This is the floor plate of a small indoor robot, 2,000 a year. Positions are from its centre, x to the right.

- Drive units sit on the 45, 135, 225 and 315 degree lines. Each has two M3 screws 58.5 mm out and 12 mm to either side, and two 3.2 mm pegs, 2 mm long, 67.5 mm out and 6.1 mm to either side. Its foot ends 72.5 mm out.
- The M3 x 12 screws first pass a 3 mm ear, and take a 4 mm lock nut underneath.
- M3 posts stand at (67.5, -30.5), (30.5, 67.5), (-67.5, 30.5) and (-30.5, -67.5).
- A board is held by M3 screws near (±24.3, ±47.5), with about ±2 mm of adjustment in y.
- On the diagonals, wheel hubs leave room only to 78 mm.
- A wheel can push up with 4.7 N, 104 mm out. The unit's tail then bears down 48 mm out.
- Bare solder tabs lie close above it.

The part is flat, holds only holes and sells 2,000 a year, so it is laser cut and needs no tool. Acrylic insulates it from the solder tabs.

The screws leave 12 - 3 - 4 = 5 mm for the sheet. At 4 mm thick, 1 mm of thread stands out of the lock nut. The worst wheel load bends the sheet under the unit's tail with 4.7 x 56 = 263 N mm. About 105 mm of width is left there, so the stress is 1 MPa.

The outline is an octagon, 145 mm across. Its diagonal sides lie 72.8 mm out, which supports the drive units to their front edge and stays clear of the hubs. Screws and pegs all get 3.4 mm holes, so the pegs have 0.2 mm of play. Four 8 x 3.6 mm slots give the board its adjustment. The post pattern is mirrored into all eight corners, which leaves four spare M3 holes. Only 1.8 mm of sheet lies outside each corner hole, and that is its weakest place.

The model, in FreeCAD:

```python
"""Lower deck."""

import FreeCAD as App
import Part
from FreeCAD import Vector

CORNERS = {"front right": (315, 51), "rear right": (45, 22), "rear left": (135, 34), "front left": (225, 28)}  # bearing of the axle, angle at which the wheel stands
DECK_AF = 145  # across the sides without a wheel
DECK_SIDE = 61  # length of those sides
DECK_T = 4
DECK_CORNER_R = 1
M3_CLEAR = 3.4
POST_OUT, POST_ASIDE = 67.5, 30.5  # a corner hole, from the centre
SLOT_W = 3.6
SHORT_SLOT_L, SHORT_SLOT_X, SHORT_SLOT_Y = 8, 24.3, 47.5  # in the lower deck
CLAMP_FRONT_R = 72.5  # from the centre line
PEG_BACK = 5
PEG_Y = 6.1
EAR_BACK = 14
EAR_Y = 12
EAR_R = CLAMP_FRONT_R - EAR_BACK


def quarter_turns(x, y):
    return [(x, y), (-y, x), (-x, -y), (y, -x)]


def beside_axles(radius, aside):
    return [tuple(App.Rotation(Vector(0, 0, 1), bearing).multVec(Vector(radius, side * aside, 0)))[:2] for bearing, _ in CORNERS.values() for side in (1, -1)]


def slot(x, y, length, direction):
    r = SLOT_W / 2
    c = length / 2 - r
    wire = Part.Wire([
        Part.LineSegment(Vector(-c, -r, 0), Vector(c, -r, 0)).toShape(),
        Part.Arc(Vector(c, -r, 0), Vector(c + r, 0, 0), Vector(c, r, 0)).toShape(),
        Part.LineSegment(Vector(c, r, 0), Vector(-c, r, 0)).toShape(),
        Part.Arc(Vector(-c, r, 0), Vector(-c - r, 0, 0), Vector(-c, -r, 0)).toShape(),
    ])
    solid = Part.Face(wire).extrude(Vector(0, 0, DECK_T))
    solid.Placement = App.Placement(Vector(x, y, 0), App.Rotation(Vector(0, 0, 1), direction))
    return solid


DECK_OUTLINE = [p for pair in zip(quarter_turns(DECK_AF / 2, -DECK_SIDE / 2), quarter_turns(DECK_AF / 2, DECK_SIDE / 2)) for p in pair]
POSTS = quarter_turns(POST_OUT, -POST_ASIDE)
CORNER_HOLES = POSTS + quarter_turns(POST_OUT, POST_ASIDE)
CLAMP_HOLES = beside_axles(EAR_R, EAR_Y)
PEG_HOLES = beside_axles(CLAMP_FRONT_R - PEG_BACK, PEG_Y)  # under the clamps
LOWER_SLOTS = [(sx * SHORT_SLOT_X, sy * SHORT_SLOT_Y, SHORT_SLOT_L, 90) for sy in (1, -1) for sx in (1, -1)]
LOWER_HOLES = [(M3_CLEAR, CLAMP_HOLES), (M3_CLEAR, PEG_HOLES), (M3_CLEAR, CORNER_HOLES)]
holes = LOWER_HOLES
slots = LOWER_SLOTS

outline = Part.makePolygon([Vector(x, y, 0) for x, y in DECK_OUTLINE + DECK_OUTLINE[:1]])
plate = Part.Face(outline).extrude(Vector(0, 0, DECK_T))
plate = plate.makeFillet(DECK_CORNER_R, [e for e in plate.Edges if e.BoundBox.ZLength > DECK_T / 2])

cutters = []
for diameter, places in holes:
    for x, y in places:
        cutters.append(Part.makeCylinder(diameter / 2, DECK_T, Vector(x, y, 0)))
for x, y, length, direction in slots:
    cutters.append(slot(x, y, length, direction))

result = plate.cut(cutters)
Part.show(result)
```
